In a track tensioner, a coil spring (110 mm outside, 22 mm wire) pushes rearward on a fixed 12 mm bulkhead with a 41 mm hole, and this part seats it there; 120 a year. An M20 rod runs through on the axis. With the track slack, a nut on the rod's rear end, 30 mm across flats, must hold the spring's 15.7 kN by bearing on this part 14 mm behind the bulkhead's front face, clear of the bulkhead itself. Under shock the spring reaches 24 kN, and a second nut on the rod must then meet a stop 22 mm ahead of that face.

Everything here is round and on one axis, so I turn it from bar, in free-cutting steel with zinc plating. A flange 110 mm across and 10 mm thick lies between spring and bulkhead. Ahead of it a 64 mm spigot, 12 mm long, centres the coil, whose inside is 66 mm. Its front face is also the stop at 22 mm, so no separate piece is needed.

Behind the flange a 40 mm pilot sits in the 41 mm hole and is 14 mm long. It stands 2 mm out of the bulkhead, so the rear nut lands on it and keeps the spring captive. The nut's chamfered face is about 28 mm across and bears on about 270 mm², so 15.7 kN makes 58 MPa, which this soft steel can take. The captive load bends the flange hardest at the spigot's foot, where it is 10 mm thick: the coil presses at a mean radius of 44 mm, 12 mm outside the spigot, and 15.7 kN makes about 56 MPa there, which the steel also takes. Across the hole, flange and spigot together are 22 mm thick, which is where a blow on the stop bends the part. The bore is 21 mm for the M20 rod.

CAD program (CadQuery, mm):

```python
"""Spring anchor."""

import cadquery as cq

SEAT_T = 10
SEAT_SPIGOT = 12
ANCHOR_PILOT = (40, 14)
SPRING_WIRE = 22
SPRING_D = 110

SPIGOT = SPRING_D / 2 - SPRING_WIRE - 1
SEAT_PROFILE = [(10.5, 0), (SPRING_D / 2 - 0.5, 0), (SPRING_D / 2, 0.5), (SPRING_D / 2, SEAT_T), (SPIGOT, SEAT_T), (SPIGOT, SEAT_T + SEAT_SPIGOT - 1),
                (SPIGOT - 1, SEAT_T + SEAT_SPIGOT), (10.5, SEAT_T + SEAT_SPIGOT)]
ANCHOR_PROFILE = [(10.5, -ANCHOR_PILOT[1]), (ANCHOR_PILOT[0] / 2 - 1, -ANCHOR_PILOT[1]), (ANCHOR_PILOT[0] / 2, 1 - ANCHOR_PILOT[1]), (ANCHOR_PILOT[0] / 2, 0), *SEAT_PROFILE[1:]]


def make_spring_anchor():
    """The rear seat; its pilot stands in the bulkhead."""
    return cq.Workplane("XZ").polyline(ANCHOR_PROFILE).close().revolve(360, (0, 0, 0), (0, 1, 0))


result = make_spring_anchor()
```
